Please design the axle on which a robotic mower's front caster wheel turns.

Measure from the outer face of the first fork cheek:
- The plastic cheeks lie at 0 to 6 and 44 to 50 mm, with 8.2 mm bores.
- Two 608 bearings, 8 mm bore, lie at 9 to 16 and 34 to 41 mm. Loose spacers fill the gaps, so the inner rings and cheeks can be clamped as one stack.
- A standard M8 locking nut, 9.2 mm high, bears on the far cheek. Clamping force is about 1 kN.

The worst knock, with this wheel alone carrying the nose, puts 150 N on it, shared by both bearings. The axle itself doesn't rotate. It runs close to the ground in wet grass, and must come out with ordinary spanners. We need 80 a year.

The bearings fix the diameter, so the work is in the length and the ends. I turn the pin from 303 stainless, which suits wet grass and cuts cleanly.

The shank is 7.99 mm, a sliding fit in the bearings. Each bearing passes 75 N at 9.5 mm from the middle of its cheek: 713 N mm on a section modulus of 50 mm³ gives 14 MPa, which is low.

The M8 thread starts at 48 mm. That leaves both bearings on plain shank, yet lets the nut pull tight against the cheek at 50 mm. At 61 mm long, the pin shows 1.8 mm beyond the nut.

The head is 14 mm across and 4 mm thick. At 1 kN it presses on the plastic with about 13 MPa. Two milled flats, 12 mm apart, take a spanner while the nut is tightened.

CAD program (FreeCAD, mm):

```python
"""Caster pin."""

import FreeCAD as App
import Part
from FreeCAD import Vector

SIDES = (1, -1)  # left, right
PIN_HEAD = (14, 4)
PIN_FLATS = 12
PIN_D = 7.99
PIN_L = 61


def slab(x, y, z):
    """A block between the limits x, y and z."""
    corner = Vector(min(x), min(y), min(z))
    return Part.makeBox(abs(x[1] - x[0]), abs(y[1] - y[0]), abs(z[1] - z[0]), corner)


def stepped(steps, inside=0, start=0, chamfer_by=0.5):
    """The half section of a turned piece from its (diameter, to) steps, with the outer edges broken."""
    points, z = [(inside / 2, start)], start
    for k, (d, to) in enumerate(steps):
        r, c = d / 2, chamfer_by
        points += [(r - c, z), (r, z + c)] if k == 0 or steps[k - 1][0] < d else [(r, z)]
        points += [(r, to - c), (r - c, to)] if k == len(steps) - 1 or steps[k + 1][0] < d else [(r, to)]
        z = to
    return points + [(inside / 2, z)]


def turned(section):
    """Revolves a half section of (radius, z) about z."""
    points = [Vector(r, 0, z) for r, z in section]
    face = Part.Face(Part.makePolygon(points + points[:1]))
    return face.revolve(Vector(0, 0, 0), Vector(0, 0, 1), 360)


def caster_pin_steps():
    """Head, shank and M8 thread; z = 0 is under the head."""
    return [(PIN_HEAD[0], 0), (PIN_D, PIN_L)]


part = turned(stepped(caster_pin_steps(), start=-PIN_HEAD[1]))
for side in SIDES:
    part = part.cut(slab((side * PIN_FLATS / 2, side * PIN_HEAD[0]), (-10, 10), (-PIN_HEAD[1], 0)))

result = part.removeSplitter()
Part.show(result)
```
